Between strokes, the strip in a stamping die has to be raised off the die face so that it can feed over a formed bead. Eight sprung lifters and four sprung pins do this; design the lifter. Heights count from the die plate's underside.

- Die plate: 25 mm thick, with a slot 5 mm wide and 12 mm long for each lifter. The strip feeds along the slot's length.
- Raised, the lifter holds the strip's underside at 28 mm. At each stroke the strip is pressed down to 25 mm, and the lifter must sink with it and not bottom.
- Below the die plate is an opening 7 x 17 mm and 12 mm deep, with a solid floor around the spring's pocket.
- A spring 6 mm across pushes up on the lifter's middle with 7 to 14 N.
- The spring must not push the lifter out of the slot.
- The front edge of new strip must slide over it.
- 50 strokes a minute, in oil mist; 96 lifters a year.

Each lifter slides 3 mm, 50 times a minute, with copper rubbing over its top, so it is hardened O1. It is 4.9 mm thick throughout. A hardened blank is ground to that thickness and the whole side profile wire-cut, which suits 96 a year.

The stem is 11.9 mm long. With 0.1 mm of play each way in the slot it slides freely. It stands 3 mm above the die face when raised. Both upper ends slope by 1 mm over 1.5 mm, so a sagging strip edge rides up. The profile is symmetrical and cannot be fitted the wrong way round.

Below the die plate the profile widens to a 15 mm heel. It catches 1.5 mm of die plate at each end of the slot and stops the spring from pushing the lifter out. The heel is 8.5 mm high in the 12 mm opening. That leaves 3.5 mm of travel, 0.5 mm more than the strip needs.

The part in CadQuery (millimetres):

```python
"""Flat lifter."""

import cadquery as cq

LIFT = 3
DIE_BACKING_T = 12
DIE_T = 25
LIFTER_W, LIFTER_L, LIFTER_HEEL_L, LIFTER_PLAY = 5, 12, 15, 0.1
PIN_TRAVEL = LIFT + 0.5  # the lifter can sink below the die face


def lifter_side():
    """The flat lifter seen along x: heel, stem, and a ramp at each end for the strip."""
    heel, stem, top = LIFTER_HEEL_L / 2, (LIFTER_L - LIFTER_PLAY) / 2, DIE_T + LIFT
    half = [(heel, PIN_TRAVEL - DIE_BACKING_T), (heel, 0), (stem, 0), (stem, top - 1), (stem - 1.5, top)]
    return half + [(-y, z) for y, z in reversed(half)]


result = (
    cq.Workplane("YZ")
    .polyline(lifter_side())
    .close()
    .extrude((LIFTER_W - LIFTER_PLAY) / 2, both=True)
)
```
